- Job: carry the pillar of a hand-guided load manipulator on a concrete floor.
- Datum: the pillar's axis. The pillar is a 165.1 mm tube with a 6.35 mm wall.
- Six upright ribs, 9.5 mm thick and 60° apart, brace the pillar and reach a radius of 255 mm.
- Six M16 floor anchors stand on a 490 mm circle, midway between the ribs.
- The load tilts the pillar with 3.6 kNm in any direction. The whole machine with its load weighs 3.1 kN.
- The floor falls up to 5 mm per metre. The fitter must be able to set the pillar plumb from above, before grout is poured under the foot.
- The foot must stay inside a 650 mm circle.
- Six are needed a year.

The plate spreads 3.6 kNm over six anchors. The worst one pulls 4 × 3600 / (6 × 0.49) = 4.9 kN, before the machine's weight relieves it.

A 570 mm disc of S235 leaves 30 mm of steel between each anchor hole and the rim, and covers the ribs' feet. The holes are 20 mm for M16 studs, which allows for drilling error in concrete.

Three M16 threads at a radius of 255 mm take levelling screws. Three points cannot rock, and each lies 15° from a rib, so a spanner or key has room. The 19.05 mm thickness gives these screws more than one diameter of thread without welded nuts.

The disc, its anchor holes and a 30 mm hole in the middle are laser cut. The three threads are drilled and tapped afterwards.

The model, in build123d:

```python
"""Base plate."""

import math
from build123d import *

T19 = 19.05
BASE, BASE_DRAIN = 570, 30
RIBS = 6
RIB_AT = -96
ANCHOR_CIRCLE = 490
ANCHOR_HOLE = 20
JACK_R = 255
JACK_AT = 15
CUT = Mode.SUBTRACT


def polar(radius, angle, z=0):
    return (radius * math.cos(math.radians(angle)), radius * math.sin(math.radians(angle)), z)


ANCHORS = [polar(ANCHOR_CIRCLE / 2, RIB_AT + (k + 0.5) * 360 / RIBS)[:2] for k in range(RIBS)]
JACKS = [polar(JACK_R, RIB_AT + JACK_AT + 120 * k)[:2] for k in range(3)]

with BuildPart() as plate:
    with BuildSketch():
        Circle(BASE / 2)
        Circle(BASE_DRAIN / 2, mode=CUT)
        with Locations(ANCHORS):
            Circle(ANCHOR_HOLE / 2, mode=CUT)
    extrude(amount=T19)
    with Locations(JACKS):
        Hole(16 / 2)

result = plate.part
```
